- Fixes one end of a robot's serving tray, which carries 10 kg, to an upright. Datum: middle of this part's lower edge, mm.
- Upright side: three M4 screws, 31 above the datum at 0 and ±72 across, clamp it against 11 mm steel sleeves. The threads may sit up to 0.8 high or low.
- Tray side: frame tubes, 10 high, meet it along its lower edge from 40 to 90 either side of the middle.
- The tray's plastic end leaves an opening 182 wide and 38 high.
- The load also tries to turn the tray's end downward, with about 5 N m.
- Eight to a robot, 16,000 a year.

The screws sit 26 mm above the middle of the tubes, so something flat must link the two levels inside a shallow opening. A plain laser-cut plate, 180 x 37 x 3 mm in S355, does that. It leaves about 1 mm at each side of the opening and is welded to the tubes before plating.

The 5 N m bends it between tubes and screws. Counting only the 100 mm that lies above the tubes, that is 100 x 3² / 6 = 150 mm³, or 33 MPa, so it stays flat against the sleeves.

The three holes are upright slots, 4.5 mm wide and 6 mm long. They give an M4 screw 1 mm up and down, which covers the uprights' scatter without filing. Across, the close fit keeps the tray centred. Corners of 5 mm radius keep it from catching as the frame goes into the tray.

CAD program (OpenSCAD, mm):

```openscad
// Tray end plate. Joins the tubes of a tray's frame, and takes the tray's three screws at this end

$fn = 96;

TRAY_SLOT = 6;
TRAY_SCREW_Y = [-72, 0, 72];
TRAY_SCREW_Z = 32;
UNDER_T = 1;
END_PLATE = [180, 37, 5];  // length, width, corner radius
END_PLATE_T = 3;
CLEAR_4 = 4.5;  // clearance hole of a 4 mm screw

module rounded_rectangle(length, width, r) {
    translate([-length / 2 + r, r])
        offset(r = r)
            square([length - 2 * r, width - 2 * r]);
}

// Slot along y, centred on the origin
module slot(length, d) {
    hull()
        for (s = [-1, 1])
            translate([0, s * (length - d) / 2])
                circle(d = d);
}

linear_extrude(height = END_PLATE_T)
    difference() {
        rounded_rectangle(END_PLATE[0], END_PLATE[1], END_PLATE[2]);
        for (y = TRAY_SCREW_Y)
            translate([y, TRAY_SCREW_Z - UNDER_T])
                slot(TRAY_SLOT, CLEAR_4);
    }
```
